- Last gear and output shaft of a servo, in one; 100,000 a year. Heights are from the lower bearing's underside.
- Lower bearing: 10 mm outside, 0 to 2.5; its outer ring turns with this part. Upper: 6 mm bore, 8.8 to 11.3, fixed outside.
- Driving pinion: 13 teeth, module 0.4, 20°, shifted out by 0.6 module, 11.2 mm away, from 1.5 to 5.85. Ratio 43 : 13; backlash 0.06, three quarters of it cut here.
- A wheel passes 3.52 mm from the axis, from 5.85 to 7.95.
- Side walls: 18 mm apart.
- Lever: 25-tooth spline, 5.9 across, from 12.4 up; M3 screw.
- A 2 mm stop pin on 6.3 radius must reach 8.3. At mid-travel it stands opposite the driving pinion and the wheel; the part turns 90° each way.
- An angle sensor's coupler, 2 mm thick, must turn with it, above the lower bearing.
- Stall: 1.5 N m, and 75 N sideways at the tip.

Teeth, spline, keyed pocket and pin hole in one small part would take many cutting steps. Metal injection moulding forms them together. Tapping the M3 hole and grinding the two bearing fits remain.

The teeth carry 174 N. On a 4 mm face that is about 1,580 MPa at the flanks, so the steel is stainless 420 at 48 HRC. The 43 teeth measure 17.52 mm over the tips, inside the 18 mm walls.

The lower bearing sits inside a 12 mm hub, which saves its height and leaves 1 mm of steel round the 9.99 mm seat. Above the teeth the shaft narrows to a 6.6 mm collar, 0.22 mm from the passing wheel. The collar ends 0.15 mm under the upper bearing, as end float.

At the spline's root, 5.3 mm across with the screw hole inside, stall gives only 57 MPa in torsion. A pocket with two flats, 6.4 × 5.0 mm, turns the coupler.

The part in CadQuery (millimetres):

```python
"""Output gear. z = 0 is the lower bearing's underside; the bearings' and the spline's heights below are given over the servo's base, 27.2 lower."""

import math
import cadquery as cq

LEAD_IN = 0.3
MESH_4 = (0.4, 13, 43, 0.6, 0.06)
PRESSURE_ANGLE, PINION_SHARE = 20, 0.25  # the pinion's share of the backlash
ROOT_ROUND = 0.3


def infeed(module, thinning):
    """In modules: how much deeper the gaps are cut to thin the teeth, which gives the mate's tips more room too."""
    return thinning / (2 * module * math.tan(math.radians(PRESSURE_ANGLE)))


def wheel_of(mesh):
    module, _, teeth, shift, backlash = mesh
    return module, teeth, round(-shift - infeed(module, (1 - PINION_SHARE) * backlash), 3), round(module * (teeth + 2 - 2 * shift), 2)


OUTPUT_WHEEL = wheel_of(MESH_4)
BEARING_BORE = 6
BEARING_D = 10
BEARING_W = 2.5
LOWER_BEARING_Z, UPPER_BEARING_Z = 27.2, 36.0
JOURNAL_D = BEARING_BORE - 0.005
SEAT_D = BEARING_D - 0.01
OUTPUT_FLOAT = 0.15  # between the collar and the upper bearing
RELIEF_D = 8.8
RELIEF_H = 0.2
HUB_D, HUB_H, OUTPUT_T, COLLAR_D = 12.0, 1.5, 4.0, 6.6
SPLINE_TEETH, SPLINE_D, SPLINE_ROOT, SPLINE_LAND = 25, 5.9, 5.3, 0.12  # the 25T standard servo spline
SPLINE_FROM, SPLINE_TOP, SPLINE_CHAMFER = 39.6, 43.9, 0.35
HORN_THREAD, HORN_PITCH, HORN_DEPTH, HORN_SINK = 3, 0.5, 5.5, 3.5  # M3 for the lever's screw
STOP_RADIUS = 6.3
STOP_PIN_D = 2
STOP_DEPTH = 2.2
COUPLER_D, COUPLER_FLATS, COUPLER_T = 6.4, 5.0, 2.0
OUTPUT_H = SPLINE_TOP - LOWER_BEARING_Z
COLLAR_H = UPPER_BEARING_Z - OUTPUT_FLOAT - LOWER_BEARING_Z


def level(z):
    return cq.Workplane("XY", origin=(0, 0, z))


def double_d(z, diameter, flats, height):
    flat_sided = level(z).rect(diameter, flats).extrude(height)
    return level(z).circle(diameter / 2).extrude(height).intersect(flat_sided)


def bearing_seat(diameter, depth, lead_in):
    """The room of a bearing that enters at z = 0, upward."""
    radius = diameter / 2
    return (
        cq.Workplane("XZ")
        .polyline([(0, 0), (radius + lead_in, 0), (radius, lead_in), (radius, depth), (0, depth)])
        .close()
        .revolve(360, (0, 0, 0), (0, 1, 0))
    )


def flank(gear):
    """Radius and half angle of a tooth's involute flank, from its foot to the tip diameter."""
    module, teeth, shift, tip_d = gear
    angle, pitch = math.radians(PRESSURE_ANGLE), module * teeth / 2
    base, top = pitch * math.cos(angle), tip_d / 2
    foot = max(base, pitch - module * (1.25 - ROOT_ROUND - shift))
    at_base = (math.pi / 2 + 2 * shift * math.tan(angle)) / teeth + math.tan(angle) - angle
    points = []
    for share in (0, 0.2, 0.5, 1):
        radius = foot + (top - foot) * share
        roll = math.acos(base / radius)
        points.append((radius, math.degrees(at_base - math.tan(roll) + roll)))
    return points


def polar(radius, angle):
    return radius * math.cos(math.radians(angle)), radius * math.sin(math.radians(angle))


def toothed(gear, z):
    """The outline of a spur gear with a tooth on +x."""
    module, teeth, shift, _ = gear
    root, side, step = module * (teeth / 2 - 1.25 + shift), flank(gear), 360 / teeth
    (foot, wide), (top, narrow), heel = side[0], side[-1], root + ROOT_ROUND * module
    outline = level(z).moveTo(*polar(heel, -wide))
    for k in range(teeth):
        at = k * step
        outline = (
            outline.lineTo(*polar(foot, at - wide))
            .spline([polar(radius, at - half) for radius, half in side[1:]], includeCurrent=True)
            .threePointArc(polar(top, at), polar(top, at + narrow))
            .spline([polar(radius, at + half) for radius, half in side[-2::-1]], includeCurrent=True)
            .lineTo(*polar(heel, at + wide))
            .threePointArc(polar(root, at + step / 2), polar(heel, at + step - wide))
        )
    return outline.close()


def spline():
    """The splined end of the output, standing on z = 0; it is straight, like the levers that fit it."""
    length, step = SPLINE_TOP - SPLINE_FROM, 360 / SPLINE_TEETH
    land = math.degrees(SPLINE_LAND / SPLINE_D)
    corners = ((SPLINE_ROOT, land - step / 2), (SPLINE_D, -land), (SPLINE_D, land), (SPLINE_ROOT, step / 2 - land))
    points = [polar(d / 2, k * step + angle) for k in range(SPLINE_TEETH) for d, angle in corners]
    edge = SPLINE_D / 2 - SPLINE_CHAMFER
    chamfer = (
        cq.Workplane("XZ")
        .polyline([(edge, length), (edge + 1, length - 1), (edge + 1, length)])
        .close()
        .revolve(360, (0, 0, 0), (0, 1, 0))
    )
    return level(0).polyline(points).close().extrude(length).cut(chamfer)


journal = SPLINE_FROM - LOWER_BEARING_Z
gear = (
    level(0).circle(HUB_D / 2).extrude(HUB_H)
    .union(toothed(OUTPUT_WHEEL, HUB_H).extrude(OUTPUT_T))
    .union(level(0).circle(COLLAR_D / 2).extrude(COLLAR_H))
    .union(level(0).circle(JOURNAL_D / 2).extrude(journal))
    .union(spline().translate((0, 0, journal)))
)

# From below: seat of the lower bearing and the coupler's keyed pocket
gear = (
    gear.cut(bearing_seat(SEAT_D, BEARING_W, LEAD_IN))
    .cut(level(0).circle(RELIEF_D / 2).extrude(BEARING_W + RELIEF_H))
    .cut(double_d(BEARING_W + RELIEF_H, COUPLER_D, COUPLER_FLATS, COUPLER_T))
)

# Tapped hole for the lever's screw, and the stop pin's hole
gear = (
    gear.cut(level(0).circle((HORN_THREAD - HORN_PITCH) / 2).extrude(OUTPUT_H))
    .faces(">Z").workplane(origin=(0, 0, 0))
    .cskHole(HORN_THREAD, HORN_SINK, 90, HORN_DEPTH)
    .cut(level(HUB_H + OUTPUT_T).center(0, -STOP_RADIUS).circle(STOP_PIN_D / 2).extrude(-STOP_DEPTH))
)

result = gear
```
